- The first fret of a guitar: a pressed string stops on it and must ring cleanly.
- It sits in a sawn slot across a hardwood fingerboard. The slot is 0.6 mm wide, 1.8 mm deep and open at both edges.
- The fingerboard is 53.1 mm wide here.
- Open strings pass at least 1.6 mm above the board and must clear the fret.
- Nylon and metal-wound strings rub on it. The player's hand slides along both ends.
- It has to stay down without screws and be replaceable when worn.
- Needed: 24 a year.

Wound strings wear a fret, so it has to be metal, and skin touches it all day. Nickel silver resists both wear and tarnish. Standard fret wire comes in this alloy, so the piece is only sawn to length and filed at its ends.

The crown is half an ellipse, 2 mm wide and 1 mm high. A pressed string touches a narrow line, and an open string still clears it by 0.6 mm.

The tang is 0.5 mm thick and slips into the 0.6 mm slot. Its barbs are 0.68 mm across, so they bite 0.04 mm into each wall when driven in; glue fills the rest. At 1.5 mm deep the tang leaves 0.3 mm below it, so the crown seats first.

Both ends are bevelled 20 degrees. The tang's lower corners end flush with the board at 53.1 mm, and the crown leans inwards, away from the hand. The bevel alone would leave the crown's cut edges sharp, and they could scratch a sliding hand. So once the fret is driven in, they are filed round to 0.3 mm and polished, before the guitar is played.

The part in FreeCAD (millimetres):

```python
"""Fret 1."""

import FreeCAD as App
import Part
from FreeCAD import Vector
from math import pi, radians, tan

SCALE = 640
NUT_W = 52
JOINT_W = 62
NECK_L = SCALE / 2
CROWN_W = 2
CROWN_H = 1
TANG_W = 0.5
TANG_H = 1.5
FRET_BEVEL = 20
CROWN_EDGE_R = 0.3
BARB_W, BARB_H = 0.68, 0.8


def neck_half(y):
    return (JOINT_W + (NUT_W - JOINT_W) * y / NECK_L) / 2


def fret_y(number):
    return SCALE * 2 ** (-number / 12) - NECK_L


def fret_half(number):
    """Half the length under the crown: the bevelled tang ends flush with the board."""
    return neck_half(fret_y(number)) - TANG_H * tan(radians(FRET_BEVEL))


number = 1

barb_top = (-TANG_H + BARB_H) / 2
barb_bottom = (-TANG_H - BARB_H) / 2

ellipse = Part.Ellipse(Vector(0, CROWN_W / 2, 0), Vector(0, 0, CROWN_H), Vector(0, 0, 0))
crown = Part.ArcOfEllipse(ellipse, 0, pi).toShape()
tang = Part.makePolygon(
    [
        Vector(0, y, z)
        for y, z in [
            (-CROWN_W / 2, 0),
            (-TANG_W / 2, 0),
            (-TANG_W / 2, barb_top),
            (-BARB_W / 2, barb_top),
            (-BARB_W / 2, barb_bottom),
            (-TANG_W / 2, barb_bottom),
            (-TANG_W / 2, -TANG_H),
            (TANG_W / 2, -TANG_H),
            (TANG_W / 2, barb_bottom),
            (BARB_W / 2, barb_bottom),
            (BARB_W / 2, barb_top),
            (TANG_W / 2, barb_top),
            (TANG_W / 2, 0),
            (CROWN_W / 2, 0),
        ]
    ]
)
profile = Part.Face(Part.Wire([crown] + tang.Edges))
fret = (
    profile.extrude(Vector(JOINT_W, 0, 0))
    .fuse(profile.extrude(Vector(-JOINT_W, 0, 0)))
    .removeSplitter()
)

# Side view with the bevelled ends, taller than the fret
half = fret_half(number)
reach = 2 * TANG_H
run = reach * tan(radians(FRET_BEVEL))
side = Part.makePolygon(
    [
        Vector(-half - run, -CROWN_W, -reach),
        Vector(half + run, -CROWN_W, -reach),
        Vector(half - run, -CROWN_W, reach),
        Vector(-half + run, -CROWN_W, reach),
        Vector(-half - run, -CROWN_W, -reach),
    ]
)
bevels = Part.Face(side).extrude(Vector(0, 2 * CROWN_W, 0))

# The crown's cut edges, filed round for the hand once the fret is driven in
fret = fret.common(bevels).removeSplitter()
crown_edges = [
    edge
    for edge in fret.Edges
    if edge.BoundBox.ZMax > CROWN_H / 2 and abs(edge.CenterOfMass.x) > half / 2
]
result = fret.makeFillet(CROWN_EDGE_R, crown_edges)
Part.show(result)
```
